A drone's battery slides down between two rails and lands on this part, which also holds the socket that it plugs into. Datum: centre of the bay; x across the craft, y rearward.

- Battery: 15 kg, stiff case, foot 259 x 104 mm. In a hard pull-up it presses with 310 N.
- Rails: M5 threads in their lower ends at (±144.5, ±52). The rails' outer faces stand 318 mm apart.
- Socket: hangs below, M4 screws at (±41, 0); its plug, 50 x 20 mm, comes up through the middle.
- Payload leads: two clips underneath, M4 screws at (74, ±68).
- Every gram counts; wash water must run off.
- Our deburring tumbler only takes short pieces.
- 400 a year.

All neighbours meet it in one plane, so a flat plate will do: 3 mm 5052-H32, laser-cut and anodised.

It is 308 x 128 mm, 5 mm inside the rails' outer faces at each end. Ears 11 mm deep carry the screws of the cable clips. A 52 x 22 mm opening passes the plug, and four windows of 76 x 30 mm save weight and let water out.

Beside the windows 68 mm of width remain. If the 310 N spread evenly over the span, bending there would reach about 95 MPa, roughly half the alloy's yield. In fact the stiff battery bears near the ends, 15 mm from the screws, so the plate sees less.

At this length it won't go in the tumbler, so the edges of outline and windows are broken on the mill.

The model, in FreeCAD:

```python
"""Battery tray."""

import FreeCAD as App
import Part
from FreeCAD import Vector


def four(x, y, x0=0, y0=0): return [(x0 + i * x, y0 + j * y) for i in SIDES for j in SIDES]


def rounded_plate(length, width, radius, x=0, y=0):
    """Plate of the tray's thickness, centred on (x, y), with rounded corners."""
    plate = Part.makeBox(length, width, TRAY_T, Vector(x - length / 2, y - width / 2, 0))
    corners = [e for e in plate.Edges if e.BoundBox.ZLength > TRAY_T / 2]
    return plate.makeFillet(radius, corners)


SIDES = (1, -1)
NODE_X = 180
SIDE_BEAM_W = 40
BATTERY = (275, 120, 330)
RAIL_SHIM = (64, 52, 1)  # picked from 0.5 to 2 thick, to set the rails on a gauge whatever the welded frame's width
TRAY_T = 3
TRAY_SCREWS = four(144.5, 52)
BUNDLE_X = 60
P_CLIP_REACH = 14
P_CLIP_SCREWS = [(BUNDLE_X + P_CLIP_REACH, j * 68) for j in SIDES]
SOCKET_SCREWS = [(i * 41, 0) for i in SIDES]
RAIL_BACK = NODE_X - SIDE_BEAM_W / 2 - RAIL_SHIM[2]

tray = rounded_plate(2 * RAIL_BACK - 10, BATTERY[1] + 8, 6)
# ears for the cable clips
ears = rounded_plate(32, 2 * P_CLIP_SCREWS[0][1] + 14, 5, x=BUNDLE_X + P_CLIP_REACH / 2)
tray = tray.fuse(ears).removeSplitter()

cutouts = [rounded_plate(52, 22, 3)]
cutouts += [Part.makeCylinder(2.75, TRAY_T, Vector(x, y, 0)) for x, y in TRAY_SCREWS]
cutouts += [Part.makeCylinder(2.25, TRAY_T, Vector(x, y, 0)) for x, y in SOCKET_SCREWS + P_CLIP_SCREWS]
cutouts += [rounded_plate(76, 30, 6, x, y) for x, y in four(92, 24)]
tray = tray.cut(cutouts)

result = tray
Part.show(result)
```
